Three planet gears circle at 3,250 rpm in front of a motor flange, and their 3.5 mm bronze bushes, centred 5.85 mm from the axis, may drift against it. The flange is soft aluminium with three 4.2 mm screw pockets at 6.5 mm radius, right in the bushes' path. This part separates the two. It lies loose in a 20 mm bore, in a gap 0.6 mm deep between the ring gear's teeth and the flange. A 6 mm pinion turns through its middle and must never touch it. The gears reach out to 9.3 mm radius. There is gear grease, and hardly any axial load. Make 200 a year.

Without a cover over the pockets, the bushes would catch on their edges at 2 m/s, so this has to be a hard, smooth ring. Hard spring steel strip has the surface and the thickness already. A laser cuts the outline, and tumbling takes off the burr.

At 0.5 mm thick it has 0.1 mm of play in the gap. The outside is 19.6 mm, so it can shift by 0.2 mm in the 20 mm bore. The 7 mm hole allows for that: even fully to one side, it stays 0.3 mm from the pinion. The bushes' inner edge runs at 4.1 mm radius and the hole never reaches beyond 3.7 mm, so they always have a full face to run on. Nothing needs to fasten it, as teeth and flange hold it in.

CAD program (CadQuery, mm):

```python
"""Thrust washer."""

import cadquery as cq

WASHER_T = 0.5
THRUST_D, THRUST_BORE = 19.6, 7  # clear of the pinion wherever it lies in the ring gear


washer = cq.Workplane("XY").circle(THRUST_D / 2).circle(THRUST_BORE / 2).extrude(WASHER_T)

result = washer
```
